Floor of a model submarine's slide-out inner unit. Datum: middle of its front edge; x to port, y aft. Dry, 20 N of load, 1,000 a year.
- Side rails: inner faces x ±38.6, 1.9 mm thick, slots 12.2 x 3.2 at y 6, 72, 138, 204, 270. Screw tips reach x ±35.3 at y 254.5 and 284.5.
- Bulkhead ahead: 14.2 x 3.2 slots at x ±20.
- Cross plates, 3 mm, 14 mm tabs at x ±20: from y 69.5, 135, 185.5, 273.
- Upright plates: tabs 48 x 3 at (-10.5, 340.5), 8 x 3 at (-25.7, 62). The long one carries a second servo, whose arm swings at x -27.
- Batteries touch the underside, 60 wide; 10 mm straps at y 43.5, 85.5, 160.5, 205.5.
- M3 screws from below: 42 x 54 about (10, 35.5); (-24, 267.5), (8, 267.5), (12, 232.5), (12, 252.5).
- Servo, put in from below: 40 x 20 at (0, 296.5), holes 48 x 10.
- Power leads tied underneath, x 31 to 36; wires pass both edges near the front, and a lead with a servo plug comes up at (-27, 281.5).

Nearly everything this floor has to do is a hole or a tab in the right place, so it is one laser-cut sheet of 3 mm ABS. No tool is needed at 1,000 a year, and the cross plates, also plugged in, can be glued without a jig.

The rails give the stiffness. Five tabs a side, 12 mm long, lie in their slots at a pitch of 66 mm, so as far as y 276 the sheet only has to span the width between them. Behind that it overhangs by 94.5 mm and carries both servos. It can bear them: even the whole 20 N at the middle of the long upright plate, 44 mm behind the servo's notches, would put 880 N mm on the 20.4 mm of width left beside these, which is 29 MPa, and ABS yields at about 40. Mating slots are 0.2 mm over their tabs.

Behind y 248 the edge steps in from 38.5 to 35 mm, which clears the screw tips at 35.3. Further aft only a tongue from x -21 to 18 runs on to y 370, to hold the long upright plate.

The batteries lie against the underside, so the M3 holes are countersunk from below and the heads end flush. The servo goes up into a window with notches for its lead, until its lugs meet the underside. Slots and edge notches take straps, cable ties and wires.

The part in CadQuery (millimetres):

```python
"""Tray. The origin is the middle of its front edge, on the underside; the constants' y values count from the submarine's nose, 279.5 ahead of it."""

import cadquery as cq

HORN_AT = 27
EAR_SCREW_YS = (534, 564)
SERVO_CASE = (40, 20, 36)
SERVO_SPLINE = 10
SERVO_HOLES = (48, 10)
SERVO_SEAT = 15
SERVO_NOTCH, SERVO_NOTCH_R = (4.5, 5), 2  # depth and width: the servo's grommet and lead pass the window here
PLANE_SERVO = (-HORN_AT, 610, 15.5)
RUDDER_SERVO = (10, 576, -13)
PLATE = 3
TRAY_HALF = 38.5
TRAY_TONGUE = 35
TRAY_END = 650
SIDE_RAIL_X = 40.5
SIDE_TAB, SIDE_TABS, SIDE_TAB_PITCH = 12, 5, 66
BULKHEAD_Y, FRAME_YS, WALL_YS = 276.5, (414.5, 552.5), (349, 465)
TAB_X, TAB_W, TAB_PLAY = 20, 14, 0.2
PILOT_D = 2.3  # for 2.9 tapping screws
BATTERY = (60, 134, 34)
STRAP_W = 10
STRAP_YS = (323, 365, 440, 485)
BOARD_AT = (10, 315)
BOARD_HOLES = (42, 54)
PUMP_AT = (-8, 505, 20)
PUMP_FEET = (32, 42)
VALVE_AT = (26, 505, 16)
VALVE_LENGTH = 34
VALVE_FEET = 20
VALVE_FOOT_X = 14
COUNTERSINK_D = 6.8
TANK_SWITCH_AT = (-21, 338.5, 18.5)
SWITCH_PLATE, SWITCH_PLATE_TAB = (15, 25), 8
PLANE_PLATE_TAB = 48
POWER_WAY, SIGNAL_WAY, PLUG_WAY = (308.5, 32, 3), (-27, 561), (9, 4)  # station, length and depth of a notch; place of a slot; room for a servo's plug
PROBE_WAY = (331, 6, 3)
POWER_D = 2.4
LOOM_XS = (32.4, 35)
LOOM_TIE_YS, LOOM_SLOT = (378, 429, 472), (2.2, 3.5)
MICROSWITCH = (19.8, 10.2, 6.4)
TRAY_FRONT = BULKHEAD_Y + PLATE
TRAY_SHOULDER = EAR_SCREW_YS[0] - 6
SIDE_TAB_YS = [TRAY_FRONT + SIDE_TAB / 2 + k * SIDE_TAB_PITCH for k in range(SIDE_TABS)]
LOOM_SIDES = (LOOM_XS[0] - POWER_D / 2, LOOM_XS[1] + POWER_D / 2)
SWITCH_PLATE_X = TANK_SWITCH_AT[0] - MICROSWITCH[2] / 2 - PLATE
SERVO_WINDOW = (SERVO_CASE[0] + 0.6, SERVO_CASE[1] + 0.6)
SERVO_MIDDLE = SERVO_CASE[0] / 2 - SERVO_SPLINE  # from the spline to the middle of the case
PLANE_PLATE_X = PLANE_SERVO[0] + SERVO_SEAT
BOARD_SCREWS = [(BOARD_AT[0] + i * BOARD_HOLES[0] / 2, BOARD_AT[1] + k * BOARD_HOLES[1] / 2) for i in (-1, 1) for k in (-1, 1)]
PUMP_SCREWS = [(PUMP_AT[0] + k * PUMP_FEET[0] / 2, PUMP_AT[1] + PUMP_FEET[1]) for k in (-1, 1)]
VALVE_SCREWS = [(VALVE_AT[0] - VALVE_FOOT_X, VALVE_AT[1] + VALVE_LENGTH / 2 + k * VALVE_FEET / 2) for k in (-1, 1)]
SUNK_SCREWS = BOARD_SCREWS + PUMP_SCREWS + VALVE_SCREWS


def rounded(points, width, height, radius):
    """Plate-thick rectangles with rounded corners, centred on the points."""
    return cq.Workplane("XY").pushPoints(points).rect(width, height).extrude(PLATE).edges("|Z").fillet(radius)


def servo_cutout():
    """Window, notches for the lead and screw pilots for a standard servo, about the middle of its case."""
    window = rounded([(0, 0)], *SERVO_WINDOW, 0.5)
    notches = rounded([(0, 0)], SERVO_WINDOW[0] + 2 * SERVO_NOTCH[0], SERVO_NOTCH[1], SERVO_NOTCH_R)
    pilots = cq.Workplane("XY").rarray(*SERVO_HOLES, 2, 2).circle(PILOT_D / 2).extrude(PLATE)
    return window.union(notches).union(pilots)


def spots(points):
    """x across, y from the tray's front edge."""
    return [(x, y - TRAY_FRONT) for x, y in points]


arm_room = PLANE_SERVO[0] + 6
tray = (
    cq.Workplane("XY")
    .polyline(spots([(-TRAY_HALF, TRAY_FRONT), (TRAY_HALF, TRAY_FRONT), (TRAY_HALF, TRAY_SHOULDER - 4), (TRAY_TONGUE, TRAY_SHOULDER), (TRAY_TONGUE, 592),
                     (18, 602), (18, TRAY_END), (arm_room, TRAY_END), (arm_room, 594), (-TRAY_TONGUE, 594), (-TRAY_TONGUE, TRAY_SHOULDER),
                     (-TRAY_HALF, TRAY_SHOULDER - 4)]))
    .close()
    .extrude(PLATE)
    .edges("|Z and (not <Y)")
    .fillet(2)
)

tray = (
    tray
    .pushPoints([(-TAB_X, 0), (TAB_X, 0)])
    .rect(TAB_W, 2 * PLATE)
    .extrude(PLATE)
    # tabs that lie in the side rails
    .pushPoints(spots((0, y) for y in SIDE_TAB_YS))
    .rect(2 * SIDE_RAIL_X - TAB_PLAY, SIDE_TAB)
    .extrude(PLATE)
)

tray = (
    tray
    .pushPoints(spots((k * TAB_X, y + PLATE / 2) for k in (1, -1) for y in FRAME_YS + WALL_YS))
    .rect(TAB_W + TAB_PLAY, PLATE + TAB_PLAY)
    .cutThruAll()
    .cut(rounded(spots((k * (BATTERY[0] / 2 + 1), y) for k in (1, -1) for y in STRAP_YS), 3, STRAP_W + 2, 1))
    .cut(rounded(spots([(TRAY_HALF, POWER_WAY[0])]), 2 * POWER_WAY[2], POWER_WAY[1], 1))
    .cut(rounded(spots([(-TRAY_HALF, PROBE_WAY[0])]), 2 * PROBE_WAY[2], PROBE_WAY[1], 1))
    # a slot and a notch for each tie round the power leads
    .pushPoints(spots((LOOM_SIDES[0] - LOOM_SLOT[0] / 2, y) for y in LOOM_TIE_YS))
    .rect(*LOOM_SLOT)
    .cutThruAll()
    .pushPoints(spots((LOOM_SIDES[1] + LOOM_SLOT[0], y) for y in LOOM_TIE_YS))
    .rect(2 * LOOM_SLOT[0], LOOM_SLOT[1])
    .cutThruAll()
    .pushPoints(spots([(SWITCH_PLATE_X + PLATE / 2, WALL_YS[0] - SWITCH_PLATE[0] / 2)]))
    .rect(PLATE + TAB_PLAY, SWITCH_PLATE_TAB + TAB_PLAY)
    .cutThruAll()
    .cut(rounded(spots([SIGNAL_WAY]), *PLUG_WAY, 1))
    .cut(servo_cutout().translate((RUDDER_SERVO[0] - SERVO_MIDDLE, RUDDER_SERVO[1] - TRAY_FRONT, 0)))
    .pushPoints(spots([(PLANE_PLATE_X + PLATE / 2, PLANE_SERVO[1] + SERVO_MIDDLE)]))
    .rect(PLATE + TAB_PLAY, PLANE_PLATE_TAB + TAB_PLAY)
    .cutThruAll()
)

# flush over the batteries
underside = cq.Workplane(cq.Plane(origin=(0, 0, 0), xDir=(1, 0, 0), normal=(0, 0, -1)))  # its y runs backwards
tray = (
    tray
    .copyWorkplane(underside)
    .pushPoints([(x, -y) for x, y in spots(SUNK_SCREWS)])
    .cskHole(2 * 1.7, COUNTERSINK_D, 90)
)

result = tray
```
